- Connects a pneumatic lift cylinder to the bearing sleeve it swings on.
- Datum: the sleeve's axis. The sleeve is steel, 59.8 mm outside, and lies across the cylinder's axis.
- The cylinder's square steel mounting plate begins 130 mm along the axis.
- Thrust: up to 18 kN.
- The far end of the cylinder, 821 mm away at its shortest, is carried up to 2.4 mm along the sleeve's direction as the arm twists. The piston rod should feel little side force from this, 100 N or so.
- A valve stands beside the axis on one side, from 41 mm outwards in the sleeve's direction.
- Yearly need: 60.

The part must be stiff along the thrust and soft sideways. A single flat blade on the cylinder's axis does both; two side plates would resist the twist and load the piston rod.

The blade is 12 mm S355, laser-cut and welded to sleeve and mounting plate. It widens from 84 mm round the sleeve to 96 mm at the plate. Just above the sleeve, 18 kN on about 87 × 12 mm is only 17 MPa.

Sideways, the blade bends about its middle, 80 mm from the sleeve's axis, which leaves 741 mm to the far end. 2.4 mm at 741 mm is 0.0032 rad over some 100 mm of free blade. That takes about 90 N m, rising to 96 N m and 46 MPa beside the sleeve, and about 120 N across the rod. This is a fifth above the 100 N aimed at. Stiffness grows with the cube of thickness, so a 15 mm plate would double the side force; if the rod must feel less, a 10 mm plate brings it to 70 N, at 21 MPa under thrust. The 60 mm hole leaves 0.2 mm for the sleeve, which is welded in. The blade stays 35 mm clear of the valve.

The part in OpenSCAD (millimetres):

```openscad
// Cylinder stem. One blade on the cylinder's axis: it gives sideways, so that the cylinder follows its far end when the arm twists

$fn = 192;

SLEEVE_HOLE = 60;
STEM_L = 130;
MOUNT_T = 12;

module stem() {
    linear_extrude(MOUNT_T)
        difference() {
            hull() {
                circle(r = 42);
                polygon([[0, 0], [48, STEM_L], [-48, STEM_L]]);
            }
            circle(d = SLEEVE_HOLE);
        }
}

stem();
```
